A children's talking robot has a dark, glossy face pane through which its lit eyes show. 100,000 are needed a year.

Datum: the middle of the head; heights are upwards from it. The head is round about a vertical axis 0.5 mm behind the datum, 55 mm in radius at the datum's height and 46 mm at 26.8 mm above it.

- Lie flush with the head in a rounded recess 88.3 mm wide, from 7.7 mm below the datum to 23.1 mm above. At most 1.5 mm may be taken from the head's skin.
- Join without a gap to a ready-made milky polycarbonate eye lens. At 17.5 mm each side and 9.1 mm up, it rises to the face as a ring of 16.6 mm outside and 11.6 mm inside, split by a level 1.8 mm bar, with two round glints of 3.4 and 2.4 mm. Seen from the front, the larger lies 2 mm left of the ring's middle and 2.5 mm above it, the smaller 2 mm right and 3.1 mm below.
- Use four 2.4 mm holes through the head's wall: 35 mm each side at height 11, and in the middle at heights 18 and -3. They end inside on flat faces 32, 45 and 49 mm in front of the datum, in that order.
- Hold a forward pull of 90 N anywhere.
- Keep its look under children's fingernails.

The face must be dark everywhere but at the eyes, and nothing on it may scratch off. A printed mask on a doubly curved pane is awkward to register, so the colour goes into the material: smoked polycarbonate, injection moulded over the eye lens. Lens and pane are the same plastic, so they fuse, and the windows need no edge to collect dirt.

The pane is 1.3 mm thick and follows the head's curve. Its edge points to the head's middle, square to the skin, and leaves 0.15 mm to the recess all round as seen from the front. Measured along the sloping skin, that opens to about 0.27 mm at the two ends.

Four 2.2 mm pegs go through the holes and are heat-staked to heads of 3.8 x 1.1 mm inside, so no fixing shows. On the pegs alone, a pull at the pane's end, 44 mm out, would load the side peg at 35 mm with about 90 x 44 / 35 = 113 N. Over 3.8 mm² that is 30 MPa, about half of the yield stress. The peg may also bend, so the pull needs a test.

The pane itself would be too weak there on the pegs alone. Its end stands 9 mm beyond the peg, so the pull would bend a section 23 mm high and 1.3 mm thick. Taken as flat, that gives 90 x 9 x 6 / (23 x 1.3²) = 125 MPa, about twice the yield stress. The upper corners stand 12 mm above the side pegs and need help as well. So the pane is also glued to the recess, all round the eye lens, with a two-part polyurethane that does not craze polycarbonate. The pegs hold it while it sets. If only the outermost 3 mm of the glue at one end bear the pull, about 30 mm² as seen from the front, they carry 90 / 30 = 3 MPa. The glue must hold twice that, 6 MPa, on polycarbonate and on the shell's ABS.

The glue needs a layer of 0.2 mm. The front shell's designer is asked to sink the recess's floor from 1.3 to the 1.5 mm allowed, but to leave a 5 mm land round each peg hole and a 1 mm rim round the lens's seat. These keep the pane flush and the glue off the lens. The pull test must cover the glued edge too, all round.

The model, in CadQuery:

```python
"""Visor. A dark smoked pane about the head's middle. The pupils glow dark blue through it."""

import math
import cadquery as cq

DRAFT = 0.5  # of the pegs, in degrees
PAST = 0.5  # the head's axis lies this far behind the datum; the front is toward -y
HEAD = ((0, -48.5), (17, -47.2), (34, -40.6), (47, -27), (55, 0), (46, 26.8), (25, 43.5), (0, 49.3))
VISOR = ((0, 22.2), (15, 22.3), (26, 22.8), (33, 22.8), (38.8, 21.2), (42.6, 17.4), (44, 12), (43, 6.5), (40.2, 2.8), (35, -0.2), (27, -3.3), (14, -6.3), (0, -7.5))
VISOR_T = 1.3  # the shell's recess, now as deep, must become 0.2 deeper for the glue all round the lens
PEGS = ((-35, 11, -32), (35, 11, -32), (0, 18, -45), (0, -3, -49))  # x, z and the y of the face that each is staked on
PEG_D = 2.2
PEG_HEAD_D = 3.8
PEG_HEAD_H = 1.1
EYE_X, EYE_Z, EYE_R, PUPIL_R, EYE_SLIT = 17.5, 9.1, 8.3, 5.8, 1.8
GLINTS = ((-2, 2.5, 3.4), (2, -3.1, 2.4))  # x, z and diameter of the small windows in each pupil


def contour(points, inset):
    """The outline between a contour and its axis, set in by inset."""
    curve = cq.Edge.makeSpline([cq.Vector(*p) for p in points], [cq.Vector(1, 0), cq.Vector(-1, 0)], scale=False)
    steps = [k / 16 for k in range(17)]
    spots = [curve.positionAt(t) + cq.Vector(0, 0, inset).cross(curve.tangentAt(t)) for t in steps]
    tangents = [curve.tangentAt(t) * curve.Length() for t in (0, 1)]
    return cq.Workplane("YZ").spline(spots, tangents=tangents, parameters=steps, scale=False).close()


def head(inset):
    """The head, a contour revolved about z."""
    return contour(HEAD, inset).revolve(360, (0, 0, 0), (0, 1, 0)).translate((0, PAST, 0))


def visor_points(count):
    """Points at even steps round the visor's outline."""
    outline = (*VISOR, *[(-x, h) for x, h in VISOR[-2:0:-1]])
    curve = cq.Edge.makeSpline([cq.Vector(*p) for p in outline], periodic=True)
    return [curve.positionAt(k / count) for k in range(count)]


def visor_prism():
    """The visor's outline drawn toward the head's middle, so that its edge stands square to the skin."""
    wide, high = max(HEAD)[0], HEAD[-1][1]
    rays = [cq.Vector(p.x, PAST - wide * math.sqrt(1 - (p.x / wide) ** 2 - (p.y / high) ** 2), p.y) for p in visor_points(36)]
    sections = [
        cq.Wire.assembleEdges([cq.Edge.makeSpline([ray * (y / ray.y) for ray in rays], periodic=True)])
        for y in (-22, -58)
    ]
    return cq.Workplane(obj=cq.Solid.makeLoft(sections, True))


def eye_windows():
    """The two arcs and the two small windows of each eye, drawn along y."""
    front = cq.Workplane("XZ", origin=(0, -40, 0))
    eyes = [(-EYE_X, EYE_Z), (EYE_X, EYE_Z)]
    windows = front.pushPoints(eyes).circle(EYE_R).circle(PUPIL_R).extrude(20)
    windows = windows.cut(front.pushPoints(eyes).rect(3 * EYE_R, EYE_SLIT).extrude(20))
    for u, v, d in GLINTS:
        windows = windows.union(front.pushPoints([(x + u, z + v) for x, z in eyes]).circle(d / 2).extrude(20))
    return windows


def visor_pegs():
    """Four pegs with the heads that a hot tool gives them inside the shell."""
    length = 12
    root_r = PEG_D / 2 + length * math.tan(math.radians(DRAFT))
    posts = [
        cq.Solid.makeCone(PEG_D / 2, root_r, length, cq.Vector(x, y, z), cq.Vector(0, -1, 0))
        for x, z, y in PEGS
    ]
    pegs = cq.Workplane(obj=cq.Compound.makeCompound(posts)).intersect(head(VISOR_T / 2))
    for x, z, y in PEGS:
        pegs = pegs.union(
            cq.Workplane("XZ", origin=(x, y + PEG_HEAD_H, z)).circle(PEG_HEAD_D / 2).extrude(PEG_HEAD_H)
        )
    return pegs


result = (
    visor_prism()
    .intersect(head(0))
    .cut(head(VISOR_T))
    .cut(eye_windows())
    .union(visor_pegs())
)
```
